Cooling air enters a drone's lift motor from below, where straw and fingers could reach the winding. A guard is needed there, 160,000 a year. The datum is the motor axis on the mount's flat face, with z toward the motor.

- The motor's base lies 1.5 mm above the mount, out to 54 mm radius. Its hub is 43 mm across, and four 13 mm feet at 33 mm radius stand on the mount.
- The winding starts at z = 19 and reaches 68 mm radius.
- A drum 152 mm across turns above z = 18 at up to 2,500 rpm.
- Three motor leads drop through a 14 × 22 mm slot in the 3 mm mount wall, centred 61 mm from the axis. Its edge must not chafe them.
- Air openings: at least 900 mm² in all, none wider than 4 mm.
- Wet, dusty air; motors are mounted both upright and upside down.

The 1.5 mm gap under the motor's base decides how the guard is held. Its floor is 1.3 mm thick and is trapped there when the motor is screwed down, while four 13.4 mm holes fit round the feet and stop it turning. It needs no screws of its own. A 1.5 mm floor would fill the gap with nothing to spare. One moulded a little thick would hold the motor's feet off the mount, and the motor's screws would then clamp on plastic and could work loose. The 0.2 mm of play does no harm, with the drum 3 mm away.

The guard is a shallow dish, moulded in PA6-GF30. Its rim ends at z = 15, which leaves 3 mm to the turning drum. Forty-eight slots of 3.5 × 9.7 mm give 1,630 mm² of opening. They sit in a sloping wall, so the two mould halves can shut on each other through them and no slides are needed.

A short spout, 13 × 21 mm outside, reaches 4 mm down through the mount's slot. The leads then touch smooth plastic and not the edge of the casting.

The slots also drain the dish of an upright motor, so they begin level with the floor. If they began at z = 5, 3.7 mm above it, water that gets in would run down the spout into the mount, which is open to the speed controllers. A lip 2 mm high round the spout's mouth keeps it out on its way to the slots. The lip is only 0.8 mm thick, to stand 0.7 mm clear of the motor's base. The floor reaches 70 mm radius, 2 mm past the mount's slot, so that the slots beside the spout don't drip into it.

CAD program (build123d, mm):

```python
"""Motor guard. Slotted dish under the winding, keyed by the base's feet."""

from math import cos, radians, sin, tan
from build123d import *

DRAFT = 1.5
DRUM_D = 152
PHASE_X = -61  # the three leads leave the winding here
SPIGOT_D = 42
FOOT_SCREWS = (33, 4, 0)  # radius, count, first angle
GUARD_FLOOR = 1.3  # the gap under the motor's base is 1.5
GUARD_SLOTS = 48
PHASE_SLOT = (PHASE_X - 5.5, PHASE_X + 5.5, -9.5, 9.5)
ADD, CUT = Mode.ADD, Mode.SUBTRACT
MIDDLE = [(0, 0)]


def polar(radius, angle):
    return radius * cos(radians(angle)), radius * sin(radians(angle))


def circle_of(radius, count, start=0):
    return [polar(radius, start + 360 * k / count) for k in range(count)]


def rect(x0, x1, y0, y1):
    return [(x0, y0), (x1, y0), (x1, y1), (x0, y1)]


def inside_of(points, inset):
    """An anticlockwise outline, moved inward by a wall."""
    corners = [Vector(p) for p in points]
    normals = [Vector(0, 0, 1).cross(b - a).normalized() for a, b in zip(corners, corners[1:] + corners[:1])]
    return [p + (m + n) * (inset / (1 + m.dot(n))) for p, m, n in zip(corners, normals[-1:] + normals[:-1], normals)]


def lean(height, angle=DRAFT):
    return height * tan(radians(angle))


def prism(points, z0, z1, draft=0, r=0, inset=0, mode=ADD, on=Plane.XY):
    """Sketches the outline at z0, with corner radius r, and extrudes it to z1, narrowing by the draft."""
    way = 1 if z1 > z0 else -1
    points = [(x, way * y) for x, y in points]
    if sum(a[0] * b[1] - a[1] * b[0] for a, b in zip(points, points[1:] + points[:1])) < 0:
        points.reverse()
    with BuildSketch(Plane(on.offset(z0).origin, on.x_dir, on.z_dir * way)) as sketch:
        Polygon(*inside_of(points, inset), align=None)
        if r:
            fillet(sketch.vertices(), r)
    return extrude(sketch.sketch, amount=abs(z1 - z0), taper=draft, mode=mode)


def spun(profile, spots=MIDDLE, mode=ADD, on=Plane.XY, arc=360):
    """Revolves the (radius, z) profile about the plane's normal, at each spot."""
    with BuildSketch(Plane.XZ) as sketch:
        Polygon(*profile, align=None)
    shape = revolve(sketch.sketch, Axis.Z, arc, mode=Mode.PRIVATE).solid()
    return add([shape.moved(on.location * Pos(*spot)) for spot in spots], mode=mode)


def posts(spots, d, z0, z1, draft=0, mode=ADD, on=Plane.XY, arc=360):
    """Round posts of diameter d at z0, narrowing toward z1."""
    spun([(0, z0), (d / 2, z0), (d / 2 - lean(abs(z1 - z0), draft), z1), (0, z1)], spots, mode, on, arc)


def holes(spots, d, z0, z1, draft=0, on=Plane.XY):
    posts(spots, d, z0, z1, draft, CUT, on)


def round_pattern(feature, count, start=0, mode=ADD):
    add([feature.solid().rotate(Axis.Z, start + 360 * k / count) for k in range(count)], mode=mode)


def guard_slots(inner, outer, mode):
    # They start level with the floor, to drain it
    slot = prism(rect(-1.75, 1.75, GUARD_FLOOR, 11), inner, outer, mode=Mode.PRIVATE, on=Plane.YZ)
    round_pattern(slot, GUARD_SLOTS, 180 / GUARD_SLOTS, mode)


with BuildPart() as guard:
    spun([(0, 0), (70, 0), (DRUM_D / 2 - 3, 3), (DRUM_D / 2, 12), (DRUM_D / 2 + 0.1, 15), (0, 15)])
    spun([(0, GUARD_FLOOR), (69, GUARD_FLOOR), (DRUM_D / 2 - 4.3, 4), (DRUM_D / 2 - 1.5, 12.3),
          (DRUM_D / 2 - 1.4, 15), (0, 15)], mode=CUT)
    guard_slots(66, 80, CUT)
    holes(MIDDLE, SPIGOT_D + 3, -1, 3)
    holes(circle_of(*FOOT_SCREWS), 13.4, -1, 3)
    # A spout lines the mount's slot for the three leads
    prism(rect(*PHASE_SLOT), 0, -4, 1, r=5, inset=-1)
    # A lip round its mouth keeps water out of the mount
    prism(rect(*PHASE_SLOT), 1, GUARD_FLOOR + 2, r=4.8, inset=-0.8)
    prism(rect(*PHASE_SLOT), -5, 5, r=4, mode=CUT)

result = guard.part
```
